400 a year, please, of the long member of a rectangular work frame. The frame is 1,820 × 800 mm outside and turns over completely about its long middle axis, so its load comes from every side. The end members are 80 mm square and meet this one flush at the corners; the frame is held at the middle of each of them.

Two of these members share 500 kg of fixture and work. It may all sit at mid-length and 150 mm to one side, which puts 3,474 N on one of them. Sag there should stay under 2 mm, or the seams wander from where the robot was taught. A clamping strip 70 mm wide lies along the top face. Weld spatter falls on it daily.

The load turns round the member, so a square closed tube suits it: equally stiff both ways, and stiff in twist. It matches the end members at 80 mm, which leaves the wall to choose.

Between the middles of the end members the span is 1,740 mm. The bending is 3,474 × 1.74 / 4 = 1,511 N m. With 4 mm walls that gives 54 N/mm² and 1.6 mm of sag, without counting the strip. Stiffness decides, not strength, so plain S235 does as well as a stronger steel.

The tube is sawn to 1,820 mm with a 45° mitre at both ends. The corners then close flush, with no open ends to cap, and are welded all round. There are no holes in it. The flat top, 64 mm wide between the corner radii, backs the strip. Paint goes on after welding.

The part in FreeCAD (millimetres):

```python
"""Frame side."""

import FreeCAD as App
import Part
from FreeCAD import Vector

FRAME_L = 1820
FRAME_TUBE = 80
FRAME_WALL = 4
FRAME_R = 8
X = Vector(1, 0, 0)
Z = Vector(0, 0, 1)


def rounded_box(w, h, r, length):
    box = Part.makeBox(length, w, h, Vector(-length / 2, -w / 2, -h / 2))
    # the four long edges
    edges = [e for e in box.Edges if abs(e.tangentAt(e.FirstParameter).dot(X)) > 0.999]
    return box.makeFillet(r, edges)


def box_tube(w, h, wall, r, length):
    """Hollow section along x, w wide in y; mitres shorten its +y side."""
    stock = length + 2 * w  # runs past the mitres, which cut it to length
    tube = rounded_box(w, h, r, stock).cut(rounded_box(w - 2 * wall, h - 2 * wall, r - wall, stock))
    long_x = length / 2 + 1
    short_x = length / 2 - w - 1
    outline = Part.makePolygon([
        Vector(-long_x, -w / 2 - 1, -h),
        Vector(long_x, -w / 2 - 1, -h),
        Vector(short_x, w / 2 + 1, -h),
        Vector(-short_x, w / 2 + 1, -h),
        Vector(-long_x, -w / 2 - 1, -h),
    ])
    return tube.common(Part.Face(outline).extrude(Z * (2 * h)))


result = box_tube(FRAME_TUBE, FRAME_TUBE, FRAME_WALL, FRAME_R, FRAME_L)
Part.show(result)
```
